A reception robot needs a bald mannequin's head of adult size, three a year, with a calm face that reads clearly from across a hall. It slides down onto a fixed neck tube, 50 mm in diameter, that stands 32 mm up into it, and its lower edge meets a round collar 96 mm across; the tube has a groove, 47 mm in diameter, 6 mm wide and centred 18 mm above that edge, by which the head is to be locked from behind. It doesn't move in use, should be light because it sits at the top of a tall machine, is wiped clean, and has to take a push of 56 N about 180 mm above the collar.

A sculpted face three times a year is work for powder printing: PA12 needs no mould, and nose, lips, eyelids and nostrils cost nothing extra. Painting gives a surface that wipes clean.

Weight matters at this height, so the skull is hollow, with a wall of about 4 mm at the sides, which thins to about 2.5 mm between side and back. The neck opening joins the hollow, and the loose powder runs out through it.

Round the tube the neck stays thick. Its bore is 50.6 mm, 33 mm deep up to the hollow, with a small cone at the mouth so that the head finds the tube. The push gives 56 N x 0.18 m = 10.1 N m. Over 32 mm of engagement that is 6 x 10,100 / (50 x 32²), about 1.2 MPa on the nylon.

An M5 threaded insert sits in the nape, 18 mm above the lower edge, with a 7.5 mm passage to the outside. Its set screw bears on the floor of the tube's groove: the groove's sides stop a visitor from lifting the head off, and the screw's grip stops it from turning. Common M5 inserts measure about 7 mm over the knurl and want a 6.4 mm hole, so the seat is 6.4 mm; one of 6 mm would be 0.4 mm too tight. The passage is wider than the seat, because at 6.4 mm it would catch the knurl by 0.6 mm before the insert reached its place. At 7.5 mm the insert passes with about 0.5 mm to spare.

The part in CadQuery (millimetres):

```python
"""Head. It faces -x. Heights count from the robot's floor: the lower edge lies at z = 1317, and the neck tube's axis at x = 22, y = 0."""

import math
import cadquery as cq

NECK_Z = 1317
NECK_X = 22
FACE_ROWS = [(1317, -10, 30, 12, 10, 2), (1323, -24, 20, 16, 0, 2), (1327, -52, 12, 21, -20, 2), (1331, -82, 10, 29, -32, 2), (1337, -97, 14, 38, -36, 2), (1346, -102, 18, 48, -36, 2),
             (1360, -102, 34, 57, -26, 2), (1378, -101, 54, 64, -14, 2.1), (1400, -97, 81, 69, 0, 2.2), (1420, -94, 103, 73, 10, 2.3),
             (1445, -92, 116, 76, 18, 2.35), (1475, -90, 118, 76, 22, 2.35), (1505, -81, 108, 69, 20, 2.3), (1528, -65, 90, 55, 16, 2.2),
             (1541, -43, 66, 38, 12, 2.1), (1548, -13, 36, 17, 11, 2), (1550, 8, 14, 2, 11, 2)]
NAPE_ROWS = [(1317, -26, 70, 48), (1345, -29, 71, 49), (1365, -32, 78, 53), (1385, -32, 89, 57), (1400, -30, 98, 59), (1420, -24, 103, 58), (1445, -18, 101, 54), (1475, -10, 85, 40)]
JAW_BLEND = [(1317, 6), (1355, 6), (1380, 9), (1400, 18), (1420, 24), (1445, 20), (1475, 8)]  # z, width of the blend from jaw to neck
NOSE_ROWS = [(1396, 0, 12), (1400, 3, 12), (1404, 12, 10.5), (1410, 19, 10), (1417, 17, 9), (1428, 10, 8), (1442, 4, 7.5), (1456, 1.5, 9), (1466, 0, 10)]  # z, height, half width
FEATURES = [(26, 1444, 17, 13, -10), (33, 1442, 14, 9, 7.5), (34, 1464, 19, 8, 1.5), (46, 1418, 17, 15, 4), (13, 1407, 6, 6, 7), (0, 1380, 25, 19, 4),
            (7, 1384, 11, 5, 3.5), (0, 1378, 19, 2.5, -3), (0, 1371, 15, 5.5, 6), (0, 1360, 15, 5, -2.5), (0, 1346, 18, 10, 3)]
EYE_Y = 33
EYE_Z = 1441
EYE_W = 29
EYE_H = 10
EYEBALL = (-60, 29)
EYEBALL_R = 21
NOSTRIL, NOSTRIL_R = (-104, 7.5, 1401), 3.5
SKULL_ROOM = [(1350, -66, 62, -36, 36, 2), (1378, -80, 78, -53, 53, 2), (1410, -75, 98, -66, 66, 2.1), (1445, -71, 112, -72, 72, 2.2), (1475, -78, 114, -72, 72, 2.2),
              (1505, -74, 104, -65, 65, 2.15), (1527, -59, 85, -51, 51, 2.1), (1540, -33, 58, -31, 31, 2), (1545, -8, 31, -14, 14, 2)]
PLAY = 0.3
SPIGOT_D = 50
SPIGOT_L = 40
SPIGOT_SINK = 8
SPIGOT_GROOVE = (47, 23, 29)
NECK_SCREW_Z = NECK_Z - SPIGOT_SINK + (SPIGOT_GROOVE[1] + SPIGOT_GROOVE[2]) / 2
INSERT_L = {3: 5, 4: 8, 5: 8, 6: 10}
INSERT_HOLE = {5: 6.4}  # the insert measures about 7 over its knurl
INSERT_PASSAGE = 7.5  # the insert passes it freely on the way to its seat


def running_length(points):
    """The length of a chain of points, up to each of them."""
    run = [0]
    for a, b in zip(points, points[1:]):
        run.append(run[-1] + math.dist(a, b))
    return run


def passed(run, length):
    """How many points of a chain lie within that length."""
    return sum(r <= length for r in run)


def faired(rows):
    """A smooth curve through a table's rows. Gives the row at a share (0 to 1) of its length."""
    run = running_length(rows)
    steps = [b - a for a, b in zip(run, run[1:])]
    bends = []
    for column in zip(*rows):
        upper, bend = [0], [0]
        for k in range(1, len(rows) - 1):
            pivot = 2 * (steps[k - 1] + steps[k]) - steps[k - 1] * upper[-1]
            kink = (column[k + 1] - column[k]) / steps[k] - (column[k] - column[k - 1]) / steps[k - 1]
            upper.append(steps[k] / pivot)
            bend.append((6 * kink - steps[k - 1] * bend[-1]) / pivot)
        bend.append(0)
        for k in range(len(rows) - 2, 0, -1):
            bend[k] -= upper[k] * bend[k + 1]
        bends.append(bend)

    def row(share):
        k = min(max(passed(run, share * run[-1]) - 1, 0), len(steps) - 1)
        b = (share * run[-1] - run[k]) / steps[k]
        a = 1 - b
        return [a * p + b * q + ((a ** 3 - a) * m[k] + (b ** 3 - b) * m[k + 1]) * steps[k] ** 2 / 6 for p, q, m in zip(rows[k], rows[k + 1], bends)]
    return row


def crossing(inside, near, far):
    """Where, between near and far, the test stops being true."""
    for _ in range(26):
        middle = (near + far) / 2
        near, far = (middle, far) if inside(middle) else (near, middle)
    return near


def by_height(rows):
    """The same curve, asked by z."""
    row = faired(rows)
    known = {}

    def at(z):
        if z not in known:
            known[z] = row(crossing(lambda share: row(share)[0] < z, -0.02, 1.02))[1:]
        return known[z]
    return at


face_at, nape_at, jaw_at, nose_at, skull_at = map(by_height, (FACE_ROWS, NAPE_ROWS, JAW_BLEND, NOSE_ROWS, SKULL_ROOM))


def levels(low, high, count):
    return [low + (high - low) * k / (count - 1) for k in range(count)]


def polar(radius, degrees):
    return radius * math.cos(math.radians(degrees)), radius * math.sin(math.radians(degrees))


def oval_radius(a, b, fullness, degrees):
    c, s = polar(1, degrees)
    return (abs(c / a) ** fullness + abs(s / b) ** fullness) ** (-1 / fullness)


def oval(x0, x1, y0, y1, fullness, count=36):
    """Points round an oval, from its back anticlockwise."""
    spots = [polar(oval_radius(1, 1, fullness, 360 * k / count), 360 * k / count) for k in range(count)]
    return [((x0 + x1 + u * (x1 - x0)) / 2, (y0 + y1 + v * (y1 - y0)) / 2) for u, v in spots]


def depth_in(x, y, x0, x1, y0, y1, fullness):
    """How far a point lies inside an oval."""
    a, b = (x1 - x0) / 2, (y1 - y0) / 2
    u, v = abs(x - x0 - a) / a + 1e-9, abs(y - y0 - b) / b + 1e-9
    size = (u ** fullness + v ** fullness) ** (1 / fullness)
    return (1 - size) / math.hypot((u / size) ** (fullness - 1) / a, (v / size) ** (fullness - 1) / b)


def blend(a, b, width):
    """Two depths joined by a fillet."""
    return max(a, b) + max(width - abs(a - b), 0) ** 2 / (4 * width)


def spaced(points, shares):
    """Points at the given shares of the length of a chain of points."""
    run = running_length(points)
    spots = [(min(passed(run, share * run[-1]), len(run) - 1), share * run[-1]) for share in shares]
    return [tuple(p + (q - p) * (s - run[k - 1]) / (run[k] - run[k - 1]) for p, q in zip(points[k - 1], points[k])) for k, s in spots]


def both_sides(half):
    """A half outline from back to front, closed by its mirror image."""
    return [*half, *((x, -y) for x, y in half[-2:0:-1])]


def closed_curve(points):
    return cq.Wire.assembleEdges([cq.Edge.makeSpline(points, periodic=True, parameters=list(range(len(points) + 1)))])


def section(outline, z):
    return closed_curve([cq.Vector(x, y, z) for x, y in outline(z)])


def sections(outline, heights):
    return [section(outline, z) for z in heights]


def skull_outline(z):
    return oval(*skull_at(z))


def even_levels(rows, low, high, count):
    """Heights that lie evenly along the skin."""
    row = faired(rows)
    return [low, *(row(share)[0] for share in levels(*(crossing(lambda share: row(share)[0] < z, 0, 1) for z in (low, high)), count)[1:-1]), high]


def relief(y, z):
    """How far nose, lips, brows and cheeks stand out of the plain face."""
    rise = sum(h * math.exp(-((side * y - fy) / w) ** 2 - ((z - fz) / t) ** 2) for fy, fz, w, t, h in FEATURES for side in ((1, -1) if fy else (1,)))
    if NOSE_ROWS[0][0] < z < NOSE_ROWS[-1][0]:
        height, half = nose_at(z)
        rise += height * math.exp(-abs(y / half) ** 2.3)
    return rise


def head_outline(z):
    front, back, half, widest, fullness = face_at(z)
    nape = nape_at(z) if z < NAPE_ROWS[-1][0] else None
    middle = min(widest, (front + back) / 2) if z > FACE_ROWS[4][0] else -8

    def inside(x, y):
        reach = widest - front if x < widest else back - widest
        depth = depth_in(x, y, widest - reach, widest + reach, -half, half, fullness if x < widest else 2.1)
        return (blend(depth, depth_in(x, y, nape[0], nape[1], -nape[2], nape[2], 2), jaw_at(z)[0]) if nape else depth) > 0

    rays = [polar(1, degrees) for degrees in levels(0, 180, 121)]
    chain = [(middle + r * c, r * s) for c, s in rays for r in [crossing(lambda r: inside(middle + r * c, r * s), 0, 140)]]
    points = spaced(chain, [1 - 0.38 * t - 0.62 * t ** 3 for t in levels(1, 0, 41)])
    return both_sides([(x - relief(y, z) * min(max((middle - x) / 30, 0), 1), y) for x, y in points])


def insert_seat(d):
    """The hole for a heat-set insert, with room for the screw's tip."""
    tip_room = cq.Workplane("YZ").circle((d + 0.4) / 2).extrude(-INSERT_L[d] - 3)
    return cq.Workplane("YZ").circle(INSERT_HOLE[d] / 2).extrude(-INSERT_L[d]).union(tip_room)


NECK_INSERT = (NECK_X + SPIGOT_D / 2 + 2 + INSERT_L[5], 0, NECK_SCREW_Z)

chin, brow, crown = 1356, 1468, FACE_ROWS[-1][0]
heights = even_levels(FACE_ROWS, NECK_Z, chin, 22)[:-1] + levels(chin, brow, 46)[:-1] + even_levels(FACE_ROWS, brow, crown, 30)

hollows = (
    cq.Workplane("YZ", origin=(EYEBALL[0] - 10, 0, 0))
    .moveTo(EYE_Y - EYE_W / 2, EYE_Z - 1)
    .threePointArc((EYE_Y, EYE_Z + 0.6 * EYE_H), (EYE_Y + EYE_W / 2, EYE_Z + 1))
    .threePointArc((EYE_Y, EYE_Z - 0.4 * EYE_H), (EYE_Y - EYE_W / 2, EYE_Z - 1))
    .close()
    .extrude(-30)
    .cut(cq.Workplane("XY", origin=(*EYEBALL, EYE_Z)).sphere(EYEBALL_R))
    .union(cq.Workplane("XY", origin=NOSTRIL).sphere(NOSTRIL_R))
    .mirror("XZ", union=True)
)

skull_room = cq.Solid.makeLoft(sections(skull_outline, even_levels(SKULL_ROOM, SKULL_ROOM[0][0], SKULL_ROOM[-1][0], 20)))

neck_socket = (
    cq.Workplane("XZ", origin=(NECK_X, 0, NECK_Z))
    .polyline([(0, 0), (SPIGOT_D / 2 + 1.2, 0), (SPIGOT_D / 2 + PLAY, 1), (SPIGOT_D / 2 + PLAY, SPIGOT_L), (0, SPIGOT_L)])
    .close()
    .revolve(360, (0, 0, 0), (0, 1, 0))
)

head = (
    cq.Workplane(obj=cq.Solid.makeLoft(sections(head_outline, heights)))
    .cut(hollows)
    .cut(cq.Workplane(obj=skull_room))
    .cut(neck_socket)
    .cut(insert_seat(5).translate(NECK_INSERT))
    .cut(cq.Workplane("YZ", origin=NECK_INSERT).circle(INSERT_PASSAGE / 2).extrude(30))
)

result = head
```
